Four of these carry a 135 kg turntable with up to 100 kg on it, in a dusty spray booth whose floor is mopped. The floor is concrete and not level. Yearly need: 240.

What it has to do, heights from the floor:
- Screw into an M20 x 1.5 thread, 20 mm long, in the frame. The thread's lower end is nominally at 28 mm and must be adjustable from 25 to 36.
- Be turned by a spanner below the frame, and be locked by a 6 mm nut on top of the thread.
- Let the table be bolted to an M10 sleeve in the floor directly beneath. The bolt is tightened from above to 20 N m, about 10 kN, and must not bend the frame.
- Carry 2.7 kN down and 1.5 kN up from the frame.

The floor bolt has to pass somewhere, and a lug beside the foot would pull on the frame. So the foot is hollow. An M10 bolt drops through an 11 mm bore, bears on the stem's end and clamps only the foot.

The stem then carries bolt and frame together. The thread relief, 17.7 outside and 11 inside, has 151 mm², so 12.7 kN gives 84 MPa, well within stainless steel. The 40 mm base presses on the concrete with about 12.5 MPa.

The stem ends 68 mm up, which leaves 14 mm above the locknut at the nominal height. The neck stops 4 mm under the frame. Two flats of 22 mm on the neck take the spanner.

The piece is round throughout, so it is turned from bar, with the flats milled. 303 cuts freely and needs no paint that a spanner would scrape off.

CAD program (build123d, mm):

```python
"""Foot."""

import math
from build123d import *

FOOT_D = 40
FOOT_H = 14
FOOT_EDGE = 1.2
NECK_D = 25
NECK_H = 10
FOOT_THREAD = 20
NECK_FLATS = 22
STEM_L = 44
STEM_RELIEF = (17.7, 3)
ANCHOR_BORE = 11  # an M10 floor bolt goes down through each foot
UP = (Align.CENTER, Align.CENTER, Align.MIN)


def chamfered(points):
    """A closed outline; a third number chamfers that corner."""
    out = []
    for k, (a, b, *size) in enumerate(points):
        for other in (points[k - 1], points[(k + 1) % len(points)]) if size else ():
            far = math.hypot(other[0] - a, other[1] - b)
            out.append((a + (other[0] - a) * size[0] / far, b + (other[1] - b) * size[0] / far))
        if not size:
            out.append((a, b))
    return out


def section(points):
    """The sketch of a turned piece's half section: (radius, height[, chamfer])."""
    with BuildSketch(Plane.XZ) as sketch:
        with BuildLine():
            Polyline(*chamfered(points), close=True)
        make_face()
    return sketch.sketch


neck, relief, bore = FOOT_H + NECK_H, STEM_RELIEF[0] / 2, ANCHOR_BORE / 2
with BuildPart() as foot:
    revolve(section([(bore, 0), (FOOT_D / 2, 0, FOOT_EDGE), (FOOT_D / 2, FOOT_H, FOOT_EDGE), (NECK_D / 2, FOOT_H), (NECK_D / 2, neck, 0.5), (relief, neck), (relief, neck + STEM_RELIEF[1]),
                     (FOOT_THREAD / 2, neck + STEM_RELIEF[1]), (FOOT_THREAD / 2, neck + STEM_L, 1.2), (bore, neck + STEM_L)]), Axis.Z)
    with Locations(*[(0, way * (NECK_FLATS / 2 + 2), FOOT_H) for way in (1, -1)]):  # spanner flats
        Box(NECK_D, 4, NECK_H, align=UP, mode=Mode.SUBTRACT)

result = foot.part
```
